A spring-loaded bolt locks each hinge of a folding ladder. It points at the pivot, from which all distances are taken.

Home, its tip sits 32 mm out, in a notch 6.55 mm wide in a disc 5.3 mm thick. The notch has square flanks and a root that slopes at 30°. The disc has such a notch for each working position; beside the one for the straight ladder it rises to a nose 50 mm out. Two steel plates, 2.28 mm thick with inner faces 17.0 mm apart, straddle the disc. Each has a window for it, 6.3 mm wide, from 28 to 59.5 mm out.

To unlock, two lever fingers beside the disc push the tip outward by 15 mm. A spring, 11.9 mm inside, pushes back; home, it fills 51 to 80 mm, up to a seat with a 6.9 x 8.8 mm hole.

The disc pushes sideways with 9.6 kN in use and about 25 kN once in test. Rattle must be small. Wet, gritty surroundings; 180,000 a year.

Everything the bolt does fits a flat outline, so I fine-blank it from 42CrMo4 plate. Ears, 24 mm across and 12.5 mm long, run in both windows. Behind them a 16.2 mm guide runs between the plates, and an 8 mm stem carries the spring.

The disc pushes in the middle and the plates hold the ends, so the bolt bends by 4.8 kN x 8.3 mm = 40 N m. Counting only the 12.5 mm behind the tip, at 6.1 mm thick, that is about 515 MPa. At 45 HRC it yields at about 1,300 MPa, which the test load reaches by this sum, without the guide's help.

Grinding both flanks after hardening, from 6.35 to 6.1 mm, keeps the plate's tolerance and the quench out of the rattle.

The flanks are square, so side load can't push the bolt out; only 1.5 mm of one edge is bevelled, at 30°, to seat it on the notch's slope.

The part in CadQuery (millimetres):

```python
"""Locking bolt."""

import math

import cadquery as cq

STILE_T = 25
STILE_WALL = 1.5
SHEET = 2.28
SHANK_PLAY = 0.2
HALF = STILE_T / 2 - STILE_WALL - SHANK_PLAY
END_PLAY = 0.4
BOLT_T, BOLT_NOSE, EAR_L, EAR_SPAN, STROKE = 6.1, 32, 12.5, 24, 15
BEVEL = 30
BEVEL_END = BOLT_NOSE + 1.5
TALL_NOSE_R = BOLT_NOSE + STROKE + 3  # even the drawn bolt can't get over the nose of the straight notch
INSIDE_W = 2 * (HALF - SHEET - END_PLAY)  # of bolt, seat and lever, between the plates
SPRING_L = 29
GUIDE_END, STEM_W = TALL_NOSE_R + 1, 8
SEAT_AT = GUIDE_END + SPRING_L
STEM_END = SEAT_AT + 5  # short, to leave room for a blind rivet that is put in close by, with its mandrel


def rounded(outline):
    """A face from corners with their radii."""
    points = [p[:2] for p in outline]
    face = cq.Sketch().polygon(points + points[:1])
    for x, y, r in outline:
        if r:
            face = face.reset().vertices(cq.selectors.NearestToPointSelector((x, y, 0))).fillet(r)
    return face.reset()


def bolt_outline():
    """Ears that run in the windows, a guide between the plates, and the stem for the spring."""
    half = [(BOLT_NOSE, EAR_SPAN / 2, 1.5), (BOLT_NOSE + EAR_L, EAR_SPAN / 2, 1.5), (BOLT_NOSE + EAR_L, INSIDE_W / 2, 0.5),
            (GUIDE_END, INSIDE_W / 2, 1), (GUIDE_END, STEM_W / 2, 0.8), (STEM_END, STEM_W / 2, 1.5)]
    return [(x, -y, r) for x, y, r in half] + half[::-1]


run = 3
rise = run * math.tan(math.radians(BEVEL))
bevel = (
    cq.Workplane("XZ", origin=(BEVEL_END, 0, BOLT_T / 2))
    .polyline([(-run, -rise), (run, rise), (-run, rise)])
    .close()
    .extrude(EAR_SPAN, both=True)
)

result = (
    cq.Workplane("XY")
    .workplane(offset=-BOLT_T / 2)
    .placeSketch(rounded(bolt_outline()))
    .extrude(BOLT_T)
    .cut(bevel)
)
```
